Between a guide body and an air cylinder, this ring centres one on the other and holds a square seal round a 39.99 mm square ram, its long edges rounded to 1.5 mm. Taking the floor of the body's recess as z = 0, the recess is 77 mm across and 2.6 mm deep; the cylinder cap seats at z = 2.6 with a 70 mm bore, whose air drilling begins at z = 8.4; the seal needs a pocket 48 mm square with 5 mm corner radii and more than 5 mm deep, open to the floor; a 67 × 1.5 mm O-ring must seal the cap's bore; and a 4 mm pin stands 3 mm out of the floor, 29 mm from the axis and opposite the middle of one of the ram's sides, to square the pocket to the ram. Air reaches 5.5 bar from the cylinder side, and the yearly need is 1,000.

Centring decides the process: both pilots and the O-ring groove are turned in one chucking from 6061-T6, and the square work follows on the mill.

The pilots measure 76.94 and 69.94 mm, a play of 0.06 mm in each seat. The flange is 2.6 mm thick, flush with the body, so the cap traps it. The ring ends at z = 8.2, just short of the air drilling.

The seal pocket is 5.5 mm deep, leaving a 2.7 mm wall towards the cylinder. A 43 mm square window through that wall gives the ram 1.5 mm at its sides and 1.3 mm at its rounded corners, and lets air reach the seal. At its corners the pocket comes within 2.0 mm of the O-ring groove. The groove's 67.7 mm root squeezes the 1.5 mm cord by 23%.

The pin's hole is 4.1 mm across and blind, so air cannot leak through it.

CAD program (CadQuery, mm):

```python
"""Seal adapter. Its flange sits in the body and its spigot centres the front cap"""

from math import radians, tan
import cadquery as cq

EDGE = 0.5  # chamfer on machined edges and hole mouths
DRILL_POINT = 118
REAM_STOCK = 0.2
RECESS_D, RECESS_DEPTH = 77, 2.6  # centres the seal adapter
BORE = 70
ADAPTER_GLAND_ROOT, ADAPTER_GLAND_WIDTH = 67.7, 2.1
PILOT_PLAY = 0.06
ADAPTER_L, ADAPTER_GLAND_AT = 8.2, 5.3
SEAL_POCKET, SEAL_POCKET_R, SEAL_POCKET_DEPTH = 48, 5, 5.5
ADAPTER_WINDOW, ADAPTER_WINDOW_R = 43, 3.5
CLOCK_AT, CLOCK_HOLE, CLOCK_HOLE_DEPTH, CLOCK_HOLE_DRILLED = 29, 4.1, 3.5, 4.5  # the pin's blind hole, on +y at the middle of a side of the pocket


def point_length(d):
    return d / 2 / tan(radians(DRILL_POINT / 2))


def turned(points, origin=(0, 0, 0)):
    """A turned piece from corners (diameter, z), revolved about the z axis through origin."""
    outline = cq.Workplane("XZ", origin=origin).polyline([(d / 2, z) for d, z in points]).close()
    return outline.revolve(360, (0, 0), (0, 1))


def reamed_hole(d, depth, drilled, origin):
    """A blind hole going up from origin, with the drill's point and a 90 degree countersink."""
    drill = d - REAM_STOCK
    return turned([(0, 0), (d + 2 * EDGE, 0), (d, EDGE), (d, depth), (drill, depth),
                   (drill, drilled), (0, drilled + point_length(drill))], origin)


def rounded_square(side, radius, height):
    return cq.Workplane("XY").rect(side, side).extrude(height).edges("|Z").fillet(radius)


flange, spigot = RECESS_D - PILOT_PLAY, BORE - PILOT_PLAY
gland_low = ADAPTER_GLAND_AT - ADAPTER_GLAND_WIDTH / 2
gland_high = ADAPTER_GLAND_AT + ADAPTER_GLAND_WIDTH / 2

adapter = turned([(0, 0), (flange - 2 * EDGE, 0), (flange, EDGE), (flange, RECESS_DEPTH), (spigot, RECESS_DEPTH),
                  (spigot, gland_low), (ADAPTER_GLAND_ROOT, gland_low),
                  (ADAPTER_GLAND_ROOT, gland_high), (spigot, gland_high),
                  (spigot, ADAPTER_L - EDGE), (spigot - 2 * EDGE, ADAPTER_L), (0, ADAPTER_L)])

# the ram seal's pocket, with its mouth chamfered
adapter = adapter.cut(rounded_square(SEAL_POCKET, SEAL_POCKET_R, SEAL_POCKET_DEPTH))
adapter = adapter.faces("<Z").wires(cq.selectors.LengthNthSelector(0)).edges().chamfer(EDGE)

adapter = adapter.cut(rounded_square(ADAPTER_WINDOW, ADAPTER_WINDOW_R, ADAPTER_L))
adapter = adapter.cut(reamed_hole(CLOCK_HOLE, CLOCK_HOLE_DEPTH, CLOCK_HOLE_DRILLED, (0, CLOCK_AT, 0)))

result = adapter
```
